- Visible cover over the right track's frame on a pool cleaner. It hides the screws. A dealer prises it off with a blade and snaps it back.
- Datum: the ground midway between the wheels; x forward, z up.
- It lies in a recess of the frame, 2 mm deep. The recess is bounded by arcs of R53.5 about (±147.5, 62.5) and R11.2 about (−100, 133.5), joined by tangents.
- The recess floor has eight windows, 11.2 wide and 3.85 high, at x −165, −55, 45 and 165, in rows at z 27.85 to 31.7 and 93.3 to 97.15.
- Behind each window a rib offers an edge 11.6 mm below the recess floor. The ribs' faces are at z 27.85, with the rib below it, and at z 97.15, with the rib above it.
- At x 20.5 a notch for the blade, 10 mm wide, cuts through the recess's upper edge. It runs 4.5 mm in from that edge, 0.8 mm below the recess floor.
- Knocks against pool walls; sun, chlorine.
- 20,000 a year.

With ribs offered behind every window, the panel needs no screws. I mould it in ASA, which keeps its colour outdoors, as a plate 2.2 mm thick with eight hooks. The plate leaves a gap of about 0.5 mm to the recess's edge and stands 0.2 mm proud.

The hooks are 10 mm wide. The lower row points down and the upper row up, so the two rows hold against each other and centre the panel in height. Each barb has to spring back 0.85 mm to pass its rib. The hook is 1.3 mm thick at the root and 12.5 mm long to the barb, so the strain is 1.5 × 1.3 × 0.85 / 12.5² = 1.1%, which ASA takes for a few openings.

The barb's back slopes at 45°, so it lets go when a blade lifts the panel's edge. The barbs are undercut, and slides in the mould form them.

The hooks' roots are 59% as thick as the plate, where 60% is the usual limit against sink marks on the visible face. Roots 1.8 mm thick would be at 82%, and their marks would show.

The part in CadQuery (millimetres):

```python
"""Right side panel, in side view: x forward, y up from the ground (the brief's z), z outward from the robot's middle."""

from math import acos, atan2, cos, degrees, dist, radians, sin, tan
import cadquery as cq

WHEEL_X, WHEEL_Z = 149.5, 62.5
IDLER_X, IDLER_Z = -100, 133.5
BAND_T = 3.5
PITCH_LINE = 1.45
LUG_H = 4
WHEEL_TEETH, IDLER_TEETH = 32, 8
TRACK_SHORT = 2
WHEEL_R = WHEEL_Z - LUG_H - BAND_T
IDLER_R = (WHEEL_R + PITCH_LINE) * IDLER_TEETH / WHEEL_TEETH - PITCH_LINE
IDLER = (IDLER_X, IDLER_Z)
PULLEYS = [((TRACK_SHORT - WHEEL_X, WHEEL_Z), WHEEL_R), ((WHEEL_X - TRACK_SHORT, WHEEL_Z), WHEEL_R), (IDLER, IDLER_R)]  # the bends of the track, and of all that follows its outline
RIM_Y = 165
RIM_W = 24
FRAME_Y = 199.5
FRAME_T = 2.3
PANEL_Y, PANEL_T, PANEL_INSET = FRAME_Y + FRAME_T, 2.2, 2
RIB_Y = RIM_Y + RIM_W + 1.2
HOOK_X, HOOK_ROWS = (-165, -55, 45, 165), ((28, -1), (97, 1))  # height of each row and the way that its barbs point
HOOK_W = 10
HOOK_T = 1  # 1.3 at the root, which is under 60 % of the plate, so that no sink marks show
HOOK_BARB = 0.8
HOOK_NOSE = 3


def polar(r, angle, centre=(0, 0)):
    return centre[0] + r * cos(radians(angle)), centre[1] + r * sin(radians(angle))


def lean(depth, draft):
    """How far a drafted wall comes in over this depth."""
    return abs(depth) * tan(radians(draft))


def run_normals():
    """The outward direction of the bottom, top and rear runs of the track."""
    pairs = zip(PULLEYS, PULLEYS[1:] + PULLEYS[:1])
    return [(degrees(atan2(b[1] - a[1], b[0] - a[0]) - acos((ra - rb) / dist(a, b))) + 180) % 360 - 180 for (a, ra), (b, rb) in pairs]


def loop(offset, z):
    """The track's inner face in side view, moved outward by offset, as a wire at height z."""
    normals = run_normals()
    outline = cq.Workplane("XY", origin=(0, 0, z))
    for k, (c, r) in enumerate(PULLEYS):
        turn = (normals[k] - normals[k - 1]) % 360
        start, middle, end = [polar(r + offset, normals[k - 1] + f * turn, c) for f in (0, 0.5, 1)]
        outline = outline.lineTo(*start) if k else outline.moveTo(*start)
        outline = outline.threePointArc(middle, end)
    return outline.close().val()


HOOK_Y = RIB_Y - 0.1 - HOOK_BARB  # the barb's crest; its back slopes at 45 degrees, so that it lets go when pried


def make_hook():
    root, tip = PANEL_Y + 1, HOOK_Y - HOOK_NOSE
    profile = [
        (-HOOK_T - 0.3, root),
        (0.1 - HOOK_T, tip),
        (-0.6, tip),
        (HOOK_BARB + 0.2, HOOK_Y - 0.5),
        (HOOK_BARB + 0.2, HOOK_Y),
        (0, HOOK_Y + HOOK_BARB + 0.2),
        (0, root),
    ]
    half_root = HOOK_W / 2
    half_tip = half_root - lean(root - tip, 1)
    sides = (
        cq.Workplane("XZ")
        .polyline([(-half_root, root), (half_root, root), (half_tip, tip), (-half_tip, tip)])
        .close()
        .extrude(HOOK_W / 2, both=True)
    )
    return cq.Workplane("YZ").polyline(profile).close().extrude(HOOK_W, both=True).intersect(sides)


def make_right_side_panel():
    hook = make_hook()
    plate = cq.Solid.makeLoft(
        [loop(-PANEL_INSET, PANEL_Y), loop(-PANEL_INSET - lean(PANEL_T, 2), PANEL_Y + PANEL_T)],
        True,
    )
    panel = cq.Workplane(obj=plate).faces(">Z").edges().fillet(0.8)
    for x in HOOK_X:
        for z, way in HOOK_ROWS:
            turned = hook if way > 0 else hook.rotate((0, 0, 0), (0, 0, 1), 180)
            panel = panel.union(turned.translate((x, z, 0)))
    return panel


result = make_right_side_panel()
```
